This is the sliding seal of a 100 mL gastight syringe, and users read its front edge against the scale. Distances run back from that edge. It works in a 35 mm glass bore at 6.9 bar or full suction, at 10 to 70 °C, in solvents, and should slide with under 35 N. It sits on an aluminium stem: a 33.42 mm pilot from 0.5 to 1.5 mm, an O-ring of 2 mm cord centred at 2.8 mm and 34.1 mm across when free, a 33.2 mm barb ending at 7.35 mm, then a 32.3 mm neck up to a shoulder at 10.1 mm. It must come off for replacement. When empty, it stops against a front plug whose dish has its floor 3 mm ahead of the edge, 31.8 mm across, and 30° flanks; the dish's thin lip, 0.5 mm ahead, must not be hit. 2,000 a year.

PTFE gives low friction and resists solvents, but it creeps and grows with heat, so the O-ring has to do the pressing. The tip is a cup, finely turned from rod, with a 0.65 mm wall that can follow the ring. One land, 35.1 mm across and 0.5 mm wide, stands over the ring at 2.8 mm. The rest is 34.7 mm and clears the glass.

The 33.4 mm cup squeezes the ring about 17% and grips the pilot lightly. Behind the barb a 32.5 mm bead snaps in with 0.15 mm of room, catching 0.35 mm a side. Its mouth opens at 20° to 33.6 mm, to ride over pilot and ring.

The nose is 3 mm long with 30° flanks, so it fills the dish and lands on its floor before the edge reaches the lip. With it, the floor is 3.5 mm thick against pressure and suction.

The part in CadQuery (millimetres):

```python
"""Plunger tip."""

from math import radians, tan
import cadquery as cq

BORE = 35
SLIP_D = BORE - 0.3  # solid PTFE still clears the bore at 70 C
LAND_W = 0.5
NOSE_SLOPE = tan(radians(30))  # the tip's nose and the dish that takes it
EDGE, RAMP = 0.3, 0.6
DISH_L = 2.5
TIP_L, TIP_FLOOR, CUP_D = 10, 0.5, 33.4
NOSE_L = DISH_L + 0.5  # the nose lands in the dish and spares the lip
NOSE_D = SLIP_D - 2 * NOSE_L * NOSE_SLOPE
LAND_D, LAND_AT = BORE + 0.1, 2.8  # one narrow land, on the thin wall over the O-ring
BEAD_D = 32.5
BEAD_L = 2.5
MOUTH_D, MOUTH_ANGLE = 33.6, 20  # ISO 3601-2 lead-in; the pilot spreads it wider than the O-ring before they meet
MOUTH_L = EDGE + (MOUTH_D - BEAD_D) / 2 / tan(radians(MOUTH_ANGLE))

wall, bead = SLIP_D / 2, TIP_L - BEAD_L
tip = (
    cq.Workplane("XY")
    .polyline([
        (TIP_L, wall), (LAND_AT + LAND_W + RAMP, wall), (LAND_AT + LAND_W, LAND_D / 2), (LAND_AT, LAND_D / 2),
        (LAND_AT - RAMP, wall), (0, wall), (-NOSE_L, NOSE_D / 2), (-NOSE_L, 0), (TIP_FLOOR, 0),
        (TIP_FLOOR, CUP_D / 2), (bead, CUP_D / 2), (bead, BEAD_D / 2), (TIP_L - MOUTH_L, BEAD_D / 2),
        (TIP_L - EDGE, MOUTH_D / 2), (TIP_L, MOUTH_D / 2 + EDGE),
    ])
    .close()
    .revolve(360, (0, 0, 0), (1, 0, 0))
)

result = tip
```
